Design the middle storey of a small drone. It closes four open arms from above, at height 16.5 mm over the floor, and is held on bosses at (±11.9, ±11.9) from the middle, tops at 17.6. The arms run at 45° to round pods, 15.2 mm across, at (±40, ±40), which have caps of their own. Each arm also takes a separate cover, 31.5 to 45.2 mm from the middle and screwed to the arm, and light diffusers stand in the arches at both sides, up to 17.0. A battery pack slides in from the tail (+x): 19.3 mm wide, from height 18.7 to 29.1, nose at x = -22.1. A window in its floor, x = 29.35 to 33.05 and 9.6 wide, must hold it, yet release at 20 N; a thumb pushes with 50 N. A circuit board lies above, underside at 32.9, with screw holes at (-19.5, 7.2) and (21, -7.2) and 2.2 mm locating holes at (7, 7.2) and (-19.5, -6.2). Under it hangs a plug, 3.8 x 5.8 mm, centred on x = -24.4 and reaching down to 22.9; its pins, at height 24.9, point to the tail and end at x = -19.0. Pairs of 0.6 mm leads rise at x = ±21.7, and one at 23.9. The roof's screws and its 50 N act at (-25.3, ±6.3) and (25.8, ±7.4). Moulds open straight; 200,000 a year.

The battery needs a tunnel and the circuit board needs a table, so one ABS moulding does both. Two hoops span the pack, a pair of ledges roofs its mouth, and together they carry the board's posts. The floor is open under them, so that the mould's core can form their undersides without slides.

The front hoop leaves 0.15 mm a side and centres the pack before its contacts meet. Walls at x = -22.2 stop it and take the thumb's push, and another wall backs the hanging plug.

A leaf, 9 mm wide and 1.4 to 1.7 mm thick, reaches 0.8 mm into the pack's window. Its holding face slopes at 40°, so that a pull rides over it. At about 6.5 N/mm, with friction of 0.3, that takes 0.8 x 6.5 x tan 57° = 8 N, which leaves 12 N for the plug.

Slots of 1.1 mm outside the tunnel pinch each pair of leads. Two dowels place the board, and four wells take the roof's screws from below.

CAD program (CadQuery, mm):

```python
"""Deck."""

import math
import cadquery as cq

MOTOR_XY = 40  # the rotors stand on a square
REACH = MOTOR_XY * math.sqrt(2)  # from the middle to a rotor, along its arm
ARM_ANGLES = (45, 135, 225, 315)  # rear right, front right, front left, rear left
WALL = 1.0
SKIN = 0.9
DRAFT = 0.6  # on hidden walls, ribs and pins
RIB = 1.2  # ribs that take a hand's push
PLAY = 0.1  # a side, between mouldings that locate each other
Z_SEAM = 16.5  # frame to deck and pod caps
Z_DECK = 18.6  # deck to canopy
Z_UNDER_DECK = Z_DECK - WALL
Z_ROOF = 38
NOSE_SCREW, TAIL_SCREW, ROOF_BOSS_D, CUP_DEPTH = (-25.3, 6.3), (25.8, 7.4), 2.7, 0.6  # short bosses under the roof stand in cups on the deck
CANOPY_SCREWS = [(x, way * y) for x, y in (NOSE_SCREW, TAIL_SCREW) for way in (1, -1)]
ARCH_R, ARCH_AT = 24, 40  # the arch between two arms, and its centre
ARM_ROWS = ((6, 19.3, 12.0, 1.6), (9, 14.0, 12.0, 1.6), (12, 10.65, 12.0, 1.6), (15, 8.3, 12.0, 1.6), (18, 6.6, 12.0, 1.6), (21, 5.4, 12.0, 1.6),
            (24, 4.65, 12.0, 1.6), (27, 4.25, 12.0, 1.7), (30, 4.0, 11.8, 1.8), (33, 3.85, 11.3, 1.9), (36, 3.8, 10.6, 2.0), (39, 3.9, 9.5, 2.1),
            (42, 4.15, 8.0, 2.3), (45, 4.55, 6.1, 2.6), (48, 5.1, 4.0, 3.0), (51, 5.75, 2.4, 3.4), (54, 6.3, 1.6, 3.8))
DROOP = 3
DROOP_FROM = 28
DECK_BEVEL = 1.2
DECK_END = 51
ROOT_SCREW_XY = 11.9
COVER_EDGE = ((31.5, 1.85), (37, 1.75), (45.2, 2.2))  # three points of an arm cover's side
COVER_GAP = 0.1
PRY_SLOT = 0.9
COVER_LEDGE = 2.0
SPIGOT_EDGE, SPIGOT_DEPTH = ((29.5, 2.9), (37, 2.7), (46.5, 3.6)), 0.7
POD_R = 7.6
Z_SIDE_BAND_TOP = 17.1
SIDE_BAND_ANGLE = 36
PILOT_D = 1.1
CLEAR_D = 1.6
BOSS_D = 3.1
WELL_D = 2.7
CELL = (42, 16, 7.5)
SWELL = 0.9
PACK_X0 = -22.1
PACK_HALF = 9.65
NOSE_CHAMFER = 1.5
Z_PACK = Z_DECK + PLAY
Z_PACK_SEAM = Z_PACK + 1.1
Z_PACK_ROOM = Z_PACK_SEAM + CELL[2] + SWELL
Z_PACK_TOP = Z_PACK_ROOM + SKIN
PACK_GATE_Y, GATE_GROOVE = PACK_HALF - 5, (0.6, 3.2)  # the gates on the pack's nose; depth and width of their groove in the end stop
BAY_HALF, BAY_X0, BAY_X1, Z_BAY, CURB = 9.95, PACK_X0 - PLAY - RIB, 29.8, Z_PACK_TOP + 2 * PLAY, 3
BAY_OUTER, Z_CAGE = BAY_HALF + RIB, Z_BAY + WALL
GAP_X0, GAP_X1 = 9.6, 14.4  # the bay's sides break off for the driver of the root screws
FRONT_HOOP, MID_HOOP, FRONT_PLAY, BAY_WINDOW = (-21.2, -GAP_X1), (4.4, GAP_X0), 0.15, (24, 15, 3)
LEDGE_Y, FLARE = 4.9, (1.2, 0.4)  # ledges roof the bay's mouth
CATCH_ROOT = 19.2
CATCH_X = 29.4
CATCH_TIP = 35.4
CATCH_HALF = 4.5
CATCH_H = 0.9
CATCH_LEAF = 1.4
CATCH_TAPER = 0.3
CATCH_ANGLE, CATCH_CREST = 40, 0.3  # the face that holds the pack, and the flat behind it
POWER_SOCKET = (4.7, 5.8, 4)
POWER_PIN_L = 3.5
HEADER_L = 3.8
Z_POWER = Z_PACK_ROOM - NOSE_CHAMFER + 2 * PLAY - POWER_SOCKET[2] / 2
HEADER_X = PACK_X0 - 0.4 - HEADER_L / 2  # the battery meets its end stop before it meets the header
BACKSTOP_X, BACKSTOP_HALF = HEADER_X - HEADER_L / 2 - PLAY - RIB, POWER_SOCKET[1] / 2 + 0.3 + RIB
BOARD_T = 0.8
REST_D = 2
DOWEL_D = 2
DOWEL_PROUD = 0.5
Z_BOARD = 32.9
Z_PARTS = Z_BOARD + BOARD_T
BOARD_SCREWS, BOARD_DOWELS, BOARD_RESTS = ((-19.5, 7.2), (21, -7.2)), ((7, 7.2), (-19.5, -6.2)), ((7, -7.2), (21, 7.2))
Z_CUP = Z_BOARD - CUP_DEPTH
Z_WELL = Z_CUP - WALL  # under the heads of the canopy's screws
FORK_X, FORK_SLOT, FORK_RIB, FORK_DEPTH, Z_FORK = 21.7, 1.1, 1.1, 1, 23  # forks outside the bay pinch each pair of leads
LIGHT_FORK_X = FORK_X + FORK_SLOT + FORK_RIB


def tan(degrees):
    return math.tan(math.radians(degrees))


def polar(r, degrees):
    return r * math.cos(math.radians(degrees)), r * math.sin(math.radians(degrees))


def corners(x, y):
    return [(x, y), (-x, y), (-x, -y), (x, -y)]


def block(x0, x1, half, z0, z1):
    """A box that is centred on y = 0."""
    return cq.Workplane("XY").box(x1 - x0, 2 * half, z1 - z0, centered=False).translate((x0, -half, z0))


def side(points, half):
    """A prism that is centred on y = 0, from its outline in x and z."""
    return cq.Workplane("XZ").polyline(points).close().extrude(half, both=True)


def post(x, y, d, z0, z1, draft=DRAFT):
    """A round post or core pin, d across at its free end z1 and thicker toward its root z0."""
    root, way, length = cq.Vector(x, y, z0), cq.Vector(0, 0, math.copysign(1, z1 - z0)), abs(z1 - z0)
    if not draft:
        return cq.Workplane(obj=cq.Solid.makeCylinder(d / 2, length, root, way))
    return cq.Workplane(obj=cq.Solid.makeCone(d / 2 + length * tan(draft), d / 2, length, root, way))


def upright(x0, x1, y0, y1, z0, z1, draft=DRAFT):
    """A wall that stands on z0, with draft."""
    foot = cq.Workplane("XY", origin=((x0 + x1) / 2, (y0 + y1) / 2, z0)).rect(abs(x1 - x0), abs(y1 - y0))
    return foot.extrude(z1 - z0, taper=draft)


def dowel(x, y, d, z0, z1):
    """A locating pin, d across at its root, with a lead-in."""
    return post(x, y, d - 2 * (z1 - z0) * tan(DRAFT), z0, z1).edges(">Z").chamfer(0.3)


def pilot(x, y, mouth, end):
    """The cored hole for a self-tapping screw, with its lead-in."""
    way, depth = cq.Vector(0, 0, math.copysign(1, end - mouth)), abs(end - mouth)
    lead_in = cq.Solid.makeCone(PILOT_D / 2 + 0.25, PILOT_D / 2 - 0.05, 0.4, cq.Vector(x, y, mouth), way)
    return post(x, y, PILOT_D - depth * tan(DRAFT), mouth, end).union(cq.Workplane(obj=lead_in))


def stretch(rows, k, i):
    """How much wider than its wall a sloping side is, measured square to the loft."""
    a, b = rows[max(k - 1, 0)], rows[min(k + 1, len(rows) - 1)]
    return math.hypot(1, (b[i] - a[i]) / (b[0] - a[0]))


def four_ways(quarter):
    """One arm's quarter, repeated round the middle."""
    first, *rest = [quarter.rotate((0, 0, 0), (0, 0, 1), angle) for angle in ARM_ANGLES]
    for other in rest:
        first = first.union(other)
    return first


def quadrant(shape):
    """What lies nearer to this arm than to its neighbours."""
    return shape.intersect(cq.Workplane("XY").polyline([(0, 0), (80, -80), (80, 80)]).close().extrude(50))


def arm_top(u):
    """The height of an arm's top, which sinks toward its pod."""
    return Z_DECK - max(u - DROOP_FROM, 0) * tan(DROOP)


def arm_crown(wall=0.0):
    """The upper part of one arm, flat between soft bevels; with a wall, the room under its root."""
    wires = []
    for k, (u, half, _, _) in enumerate(ARM_ROWS):
        wide = stretch(ARM_ROWS, k, 1)
        low, high = Z_SEAM - bool(wall), arm_top(u) + 0.25
        insets = (wall - 0.1, wall + 0.1, wall + 0.7) if wall else (0, 0.08, DECK_BEVEL)
        bevel = list(zip(insets, (low, low + 0.6 * (high - low), high)))
        right, left = ([(way * (half - inset * wide), z) for inset, z in bevel] for way in (1, -1))
        section = (
            cq.Workplane("YZ", origin=(u, 0, 0))
            .moveTo(*right[0])
            .bezier(right[1:], includeCurrent=True)
            .lineTo(*left[2])
            .bezier([left[1], left[0]], includeCurrent=True)
            .close()
        )
        wires.append(section.val())
    crown = quadrant(cq.Workplane(obj=cq.Solid.makeLoft(wires)))
    if wall:
        return crown.intersect(block(0, DROOP_FROM + 1 - wall, 40, 0, Z_DECK - wall))
    return crown.intersect(side([(0, 0), (DECK_END, 0), (DECK_END, arm_top(DECK_END)), (DROOP_FROM, Z_DECK), (0, Z_DECK)], 60))


def waisted(edge, z0, z1, grow=0.0):
    """A prism along an arm whose two sides are arcs through three points."""
    right, left = ([(u + grow * (k - 1), way * (v + grow)) for k, (u, v) in enumerate(edge)] for way in (1, -1))
    return (
        cq.Workplane("XY", origin=(0, 0, z0))
        .moveTo(*right[0])
        .threePointArc(right[1], right[2])
        .lineTo(*left[2])
        .threePointArc(left[1], left[0])
        .close()
        .extrude(z1 - z0)
    )


def deck_quarter():
    """The top of one arm, with the pocket for its cover and a spigot that enters the frame."""
    (u0, _), _, (u1, _) = COVER_EDGE
    opening = waisted(COVER_EDGE, Z_SEAM - 2, Z_DECK + 1, COVER_GAP)
    over_ledge = side([(DROOP_FROM, Z_DECK - WALL), (DECK_END, arm_top(DECK_END) - WALL), (DECK_END, Z_ROOF), (DROOP_FROM, Z_ROOF)], 10)
    return (
        arm_crown()
        .cut(arm_crown(WALL))
        .cut(post(REACH, 0, 2 * (POD_R + PLAY), 0, Z_DECK, 0))
        .union(waisted(SPIGOT_EDGE, Z_SEAM - SPIGOT_DEPTH, Z_SEAM))
        .cut(opening.intersect(over_ledge))
        .cut(opening.intersect(block(u0 + COVER_LEDGE, u1 - COVER_LEDGE, 5, 0, Z_ROOF)))
        .cut(block(u0 - PRY_SLOT, u0 + 0.1, COVER_EDGE[0][1] - 0.1, 0, Z_ROOF))
    )


def band_notches():
    """The dips in the deck's edge over the side diffusers."""
    r0, r1 = ARCH_R - 1, ARCH_R + 1.7
    notch = (
        cq.Workplane("XY", origin=(-ARCH_AT, 0, Z_SIDE_BAND_TOP))
        .moveTo(*polar(r0, -SIDE_BAND_ANGLE))
        .lineTo(*polar(r1, -SIDE_BAND_ANGLE))
        .threePointArc((r1, 0), polar(r1, SIDE_BAND_ANGLE))
        .lineTo(*polar(r0, SIDE_BAND_ANGLE))
        .threePointArc((r0, 0), polar(r0, -SIDE_BAND_ANGLE))
        .close()
        .extrude(-2)
    )
    return [notch.rotate((0, 0, 0), (0, 0, 1), way) for way in (90, 270)]


def fork_ribs():
    """The plan of the ribs outside the bay's walls between which the leads rise."""
    slots = [(x, math.copysign(1, y)) for x, y in corners(FORK_X, 1)] + [(LIGHT_FORK_X, 1)]
    ribs = {(round(x + side * (FORK_SLOT + FORK_RIB) / 2, 2), way) for x, way in slots for side in (1, -1)}
    return [(x - FORK_RIB / 2, x + FORK_RIB / 2, way * (BAY_OUTER - WALL / 2), way * (BAY_OUTER + FORK_DEPTH)) for x, way in sorted(ribs)]


def bay_floor(z0, z1):
    """The battery bay's floor, with the feet of its walls, of the forks and of the header's backstop."""
    floor = block(BAY_X0, BAY_X1, BAY_OUTER, z0, z1)
    plans = [(BACKSTOP_X, BAY_X0, -BACKSTOP_HALF, BACKSTOP_HALF),
             (NOSE_SCREW[0], BAY_X0, -NOSE_SCREW[1], NOSE_SCREW[1]), *fork_ribs()]
    for plan in plans:
        floor = floor.union(upright(*plan, z0, z1, 0))
    return floor.cut(block(CATCH_ROOT, BAY_X1 + 1, BAY_HALF, z0 - 1, z1 + 1))


def wall_feet():
    """Pads on which the bay's tall walls stand, square on the frame's arches."""
    long, wide = FORK_X - FORK_SLOT / 2 - FORK_RIB - GAP_X1, BAY_OUTER + FORK_DEPTH - BAY_HALF
    return (
        cq.Workplane("XY", origin=(0, 0, Z_SEAM))
        .pushPoints(corners(GAP_X1 + long / 2, BAY_HALF + wide / 2))
        .rect(long, wide)
        .extrude(Z_DECK - Z_SEAM)
    )


def hoop(x0, x1, inner=BAY_HALF, roof=Z_BAY):
    """A hoop over the battery, on which the flight board stands, and the tunnel through it."""
    return upright(x0, x1, -BAY_OUTER, BAY_OUTER, Z_DECK, Z_CAGE), upright(x0, x1, -inner, inner, Z_DECK, roof).union(block(x0, x1, inner, Z_SEAM - 1, Z_DECK))


def mouth_flare():
    """The lead-in at the ends of the bay's walls and ledges."""
    long, deep = FLARE
    wires = []
    for x, grow in ((BAY_X1 - 1.25 * long, -deep / 4), (BAY_X1 + long / 4, 1.25 * deep)):
        half = lambda z: BAY_HALF + grow - (z - Z_DECK) * tan(DRAFT)
        outline = [(way * half(z), z) for way, z in ((1, Z_SEAM), (1, Z_BAY + grow), (-1, Z_BAY + grow), (-1, Z_SEAM))]
        wires.append(cq.Workplane("YZ", origin=(x, 0, 0)).polyline(outline).close().val())
    return cq.Workplane(obj=cq.Solid.makeLoft(wires))


def catch_leaf():
    """A leaf of about 6.5 N a millimetre. Its catch slopes toward the nose, so that a fingernail draws the pack over it; behind, a ramp runs down to about 1 mm below the floor's top, so that the entering pack presses the leaf down."""
    under, crest = Z_DECK - CATCH_LEAF, CATCH_X + CATCH_H / tan(CATCH_ANGLE)
    outline = [(CATCH_ROOT, under - CATCH_TAPER), (CATCH_X, under), (CATCH_TIP, under), (CATCH_TIP, under + 0.35), (crest + CATCH_CREST, Z_DECK + CATCH_H), (crest, Z_DECK + CATCH_H), (CATCH_X, Z_DECK), (CATCH_ROOT, Z_DECK)]
    return side(outline, CATCH_HALF)


cheek, well = BACKSTOP_HALF - RIB, WELL_D + 2 * WALL - 0.1
deck = four_ways(deck_quarter())
for notch in band_notches():
    deck = deck.cut(notch)
deck = deck.union(bay_floor(Z_UNDER_DECK, Z_DECK)).union(wall_feet())
deck = deck.union(block(GAP_X1, CATCH_ROOT, BAY_OUTER, Z_SEAM, Z_DECK))  # the catch's root is a stiff bar that lies on the frame's arch

under_floor = cq.Workplane("XY", origin=(0, 0, Z_SEAM - 1))
window = under_floor.rect(*BAY_WINDOW[:2]).extrude(Z_DECK - Z_SEAM + 1).edges("|Z").fillet(BAY_WINDOW[2])
deck = deck.cut(window)
for x, y in corners(ROOT_SCREW_XY, ROOT_SCREW_XY):
    deck = deck.cut(post(x, y, CLEAR_D, Z_SEAM - 1, Z_DECK, 0))

walls = [(-GAP_X0, MID_HOOP[0] + WALL, BAY_HALF, BAY_OUTER, Z_DECK + CURB),  # a curb
         (GAP_X1, CATCH_ROOT + WALL, BAY_HALF, BAY_OUTER, Z_BAY),  # with the ledges' walls, it keeps the rear leads out of the bay
         (BAY_X0, FRONT_HOOP[0] + WALL, BAY_HALF, BAY_OUTER, Z_POWER + 1),  # from the front hoop to the battery's end stop
         (BAY_X0, BAY_X0 + RIB, cheek, BAY_OUTER, Z_POWER + 1),
         (BACKSTOP_X, BAY_X0 + RIB, cheek, BACKSTOP_HALF, Z_POWER + 1),  # and on round the power header, as its backstop
         (NOSE_SCREW[0], BAY_X0 + RIB / 2, cheek + RIB / 2, NOSE_SCREW[1], Z_POWER + 1)]
for x0, x1, y0, y1, top in walls:
    for way in (1, -1):
        deck = deck.union(upright(x0, x1, way * y0, way * y1, Z_DECK, top))
deck = deck.union(upright(BACKSTOP_X, BACKSTOP_X + RIB, -BACKSTOP_HALF, BACKSTOP_HALF, Z_DECK, Z_POWER + 1))

# clears the stubs of the pack's gates, so that it goes home and latches
groove = cq.Workplane("XY", origin=(BAY_X0 + RIB, PACK_GATE_Y, Z_DECK)).rect(2 * GATE_GROOVE[0], GATE_GROOVE[1])
deck = deck.cut(groove.extrude(Z_POWER + 1 - Z_DECK, taper=-DRAFT))

# lead-in for the header
lead_in = [(BACKSTOP_X + RIB + x, Z_POWER + 1 + z) for x, z in ((0, -1), (0.5, -1), (0.5, 0.2), (-0.6, 0.2))]
deck = deck.cut(side(lead_in, POWER_SOCKET[1] / 2 + 0.2))

for outside, tunnel in (hoop(*FRONT_HOOP, PACK_HALF + FRONT_PLAY, Z_PACK_TOP + PLAY), hoop(*MID_HOOP), hoop(CATCH_ROOT, BAY_X1)):
    deck = deck.union(outside).cut(tunnel)  # the front hoop is snug: it centres the battery before the pins touch
deck = deck.cut(block(CATCH_ROOT, BAY_X1, LEDGE_Y, Z_DECK, Z_ROOF)).cut(mouth_flare())
deck = deck.cut(block(BAY_X0 + RIB, HEADER_X + HEADER_L / 2 + POWER_PIN_L + 0.4, cheek, Z_POWER, Z_BOARD))  # the header's pins come down through here
deck = deck.union(catch_leaf())
for plan in fork_ribs():
    deck = deck.union(upright(*plan, Z_DECK, Z_FORK))

for x, y in CANOPY_SCREWS:  # wells for the canopy's screws, with a cup on top
    foot = Z_UNDER_DECK if x < 0 else Z_BAY + WALL / 2
    deck = (
        deck.union(post(x, y, well, foot, Z_BOARD))
        .cut(post(x, y, WELL_D, foot - WALL, Z_WELL))
        .cut(post(x, y, CLEAR_D, Z_BAY, Z_BOARD, 0))
        .cut(post(x, y, ROOF_BOSS_D + 2 * PLAY, Z_BOARD, Z_CUP, 20))
    )

for x, y in BOARD_SCREWS + BOARD_DOWELS:
    deck = deck.union(post(x, y, BOSS_D, Z_CAGE, Z_BOARD))
for x, y in BOARD_RESTS:
    deck = deck.union(post(x, y, REST_D, Z_CAGE, Z_BOARD))
for x, y in BOARD_DOWELS:
    deck = deck.union(dowel(x, y, DOWEL_D, Z_BOARD, Z_PARTS + DOWEL_PROUD))
for x, y in BOARD_SCREWS:
    deck = deck.cut(pilot(x, y, Z_BOARD, Z_PACK_TOP))

result = deck
```
